In a toy car's wheel drive, this is the middle gear: it takes the motion from one small pinion and passes it, slowed again, to the wheel's output gear. 400,000 a year.

Lengths run from the inner end of its chamber, toward the wheel.
- It turns freely on a fixed 2 mm steel pin.
- Driver: 9 teeth, module 0.5, 20 degrees, shifted out by 0.5 module; its teeth reach to 2.9.
- Driven gear: 24 teeth, shifted in by 0.5 module, from 6.1 to 10.9.
- Both mates lie on one axis, 8.25 mm from the pin. The stage ratio is 24:9 on each side.
- Chamber: 13.4 across up to 3.0, then 7 across up to 11.4, where it ends.
- Up to 970 rpm, greased. Stall torque is 32 N mm.
- It should run quietly on a hard floor.

Both ratios are given, so the gear has a wheel of 24 teeth and a pinion of 9, moulded as one piece in acetal, which runs well on steel and is quiet.

The wheel is 2 mm wide, from 0.4 to 2.4. A plain 9-tooth pinion would be undercut at the roots, so I shift it out by half a module and shift the wheel in by as much. That keeps the 8.25 mm centres. The tooth gap includes 0.12 mm of backlash.

At stall the pinion's teeth carry 32 / 2.25 = 14 N, friction included, over 4.8 mm, about 24 MPa with a form factor of 0.25. Between the wheel and the output gear the pinion's teeth are buried in a solid collar 6.2 mm across, which ends 0.8 mm short of the output gear.

The bore is 2.12 mm. The gear is 11 mm long in a chamber of 11.4, so it can't bind endways. The gate's mark is sunk 0.25 mm, clear of the thrust face.

The part in build123d (millimetres):

```python
"""Second gear. z points toward the wheel; the inner end of the chamber is at z = 20.5."""

import math
from build123d import *

MODULE = 0.5
SHIFT = 0.5
FIRST_TEETH = 33
PINION_TEETH = 9
GEAR_TEETH = 24
BACKLASH = 0.12
PINION_TOOTH = 0.9
SECOND_Y = (20.9, 22.9)
OUTPUT_Y = (26.6, 31.4)
GEAR_BORE = 2.12
GATE_R, GATE_WELL_D, GATE_SUNK = 4, 1.6, 0.25  # a gear's gate lies in a well, clear of its thrust faces
LEAD_IN = 0.3
SHAFT_COLLAR_Y = (30.8, 31.7)


def area(points):
    return sum(a[0] * b[1] - b[0] * a[1] for a, b in zip(points, points[1:] + points[:1])) / 2


def outline(points, r=0, plane=Plane.XY):
    """A flat face with rounded corners."""
    face = Face(Wire.make_polygon([(*p, 0) for p in (points if area(points) > 0 else points[::-1])]))
    return plane * (face.fillet_2d(r, face.vertices()) if r else face)


def rod(a, b, d, end_d=None):
    way = Vector(b) - Vector(a)
    plane = Plane(a, z_dir=way)
    return Solid.make_cone(d / 2, end_d / 2, way.length, plane) if end_d else Solid.make_cylinder(d / 2, way.length, plane)


def hole(x, y, z0, z1, d):
    return rod((x, y, z0), (x, y, z1), d)


def bore(d, z0, z1):
    """A hole on the z axis with a lead-in at z0."""
    step = math.copysign(LEAD_IN, z1 - z0)
    return turned([(0, z0), (d / 2 + LEAD_IN, z0), (d / 2, z0 + step), (d / 2, z1), (0, z1)])


def turned(points, a=(0, 0, 0), way=(0, 0, 1)):
    """A half section (radius, length), turned about the line from a."""
    return Plane(a, z_dir=way) * Solid.revolve(outline(points, plane=Plane.XZ), 360, Axis.Z)


def gear_face(teeth, shift):
    """Involute teeth of 20 degrees with round roots, one of them on +x. Pinions are shifted out and topped; wheels are shifted in and carry the backlash."""
    pitch, press = MODULE * teeth / 2, math.radians(20)
    addendum, dedendum, thick, flare, rise = (0.8, 1.3, PINION_TOOTH, 0, 0.1) if shift > 0 else (1.1, 1.1, math.pi * MODULE - PINION_TOOTH - BACKLASH, 0.09, 0.16)
    base, root, tip = pitch * math.cos(press), pitch + MODULE * (shift - dedendum), pitch + MODULE * (shift + addendum)
    half = lambda r: thick / 2 / pitch + math.tan(press) - press - (math.tan(a := math.acos(min(base / r, 1))) - a)
    at = lambda r, angle: (r * math.cos(angle), r * math.sin(angle))
    flank, spread, edges = (base, base + 0.4 * (tip - base), tip), half(base) + flare / root, []
    for k in range(teeth):
        mid, step = 2 * math.pi * k / teeth, 2 * math.pi / teeth
        up, down = [at(r, mid - half(r)) for r in flank], [at(r, mid + half(r)) for r in reversed(flank)]
        foot, heel = at(root + rise, mid - spread), at(root + rise, mid + spread)
        edges += [Edge.make_line(foot, up[0]), Edge.make_three_point_arc(*up), Edge.make_line(up[2], down[0]), Edge.make_three_point_arc(*down),
                  Edge.make_line(down[2], heel), Edge.make_three_point_arc(heel, at(root, mid + step / 2), at(root + rise, mid + step - spread))]
    return Face(Wire(edges))


def compound_gear(teeth, wheel, end):
    hub = wheel[0] - (0.55 if teeth == FIRST_TEETH else 0.2)
    with BuildPart() as gear:
        extrude(Plane.XY.offset(wheel[0]) * gear_face(teeth, -SHIFT), wheel[1] - wheel[0], dir=(0, 0, 1))
        extrude(Plane.XY.offset(wheel[1]) * gear_face(PINION_TEETH, SHIFT), end - wheel[1], dir=(0, 0, 1))
        add(hole(0, 0, hub, wheel[0], 4.2))
        add([bore(GEAR_BORE, hub, end), hole(GATE_R, 0, wheel[0], wheel[0] + GATE_SUNK, GATE_WELL_D)], mode=Mode.SUBTRACT)
    return gear.part


with BuildPart() as gear:
    add(compound_gear(GEAR_TEETH, SECOND_Y, SHAFT_COLLAR_Y[1]))
    add(turned([(1.4, SECOND_Y[1]), (3.1, SECOND_Y[1]), (3, OUTPUT_Y[0] - 0.8), (1.4, OUTPUT_Y[0] - 0.8)]))

result = gear.part
```
